- Carries part of the wing bending through a target drone's body from one wing to the other. The wings slide off it in the field.
- Datum: aircraft centre plane, distances to both sides.
- Body blocks: centred at ±85, 30 long, bore oblong, 20.1 high and 21.1 fore and aft.
- Wing blocks: centred at ±141, the same bore. Ribs with oblong holes, 20.2 high and 21.2 fore and aft, at ±122 and ±235, each 3 thick, must be supported too.
- An upright M6 bolt locks each block, at its centre.
- Another joiner locates the wing fore and aft, so here the wing may lie up to 0.5 mm off either way.
- Bending: 80 N m between the body blocks, 62 N m at the wing bolts.
- 100 a year.

A plain tube does this job with the least work: saw it, chamfer the ends, drill four cross holes. The blocks fix the outside at 20 mm, which leaves wall and alloy to choose.

The bolt holes are the weak point, because they pierce the top and bottom, where bending is greatest. With a 2 mm wall, about 276 mm³ of section modulus remains at a body bolt, and 80 N m gives 290 MPa. Drawn 7075-T6 yields near 500, while 6061 at about 275 would bend for good.

The tube is 486 mm long and ends 5 mm past the outer ribs, so they rest on it fully.

The body bolts get 6.2 mm holes. The wing bolts get 7.2 mm, which lets them sit 0.6 mm off centre, enough for the wing's fore-and-aft play. A 1 mm chamfer at each end leads the wing on.

The part in build123d (millimetres):

```python
"""Front joiner."""

from collections import namedtuple
from build123d import *

JOINER_D, JOINER_HALF, JOINER_WALL = (30, 20), (408, 243), (4, 2)  # at 6 g the main one bears 300 MPa by its bolt hole
WING_BOLT_X = 141
BODY_BOLT_X = 85
Block = namedtuple("Block", "length depth height bolt screw_x screw_z")  # holds a tube against a frame or spar
JOINER_BLOCK = Block(30, 40, 44, 6, 9, 16)
PITCH_PLAY = 1  # the front tube of a wing or tail panel lies in oblong holes, so the rear one alone sets the panel fore and aft
JOINER_CHAMFER = 1


def both(*points):
    return [(side * x, z) for x, z in points for side in (-1, 1)]


def tube(d, wall, start, end, holes, lead_in=0):
    """holes: x and diameter of each cross hole."""
    with BuildPart() as part:
        with BuildSketch(Plane.YZ.offset(start)):
            Circle(d / 2)
            Circle(d / 2 - wall, mode=Mode.SUBTRACT)
        extrude(amount=end - start)
        if lead_in:
            chamfer(part.edges().filter_by(GeomType.CIRCLE).group_by(SortBy.RADIUS)[-1], lead_in)
        for x, hole in holes:
            with Locations((x, 0, 0)):
                Cylinder(hole / 2, 2 * d, mode=Mode.SUBTRACT)
    return part.part


def joiner_holes(k):
    hole = JOINER_BLOCK.bolt + 0.2
    return both((BODY_BOLT_X, hole), (WING_BOLT_X, hole + k * PITCH_PLAY))


k = 1

result = tube(JOINER_D[k], JOINER_WALL[k], -JOINER_HALF[k], JOINER_HALF[k], joiner_holes(k), JOINER_CHAMFER)
```
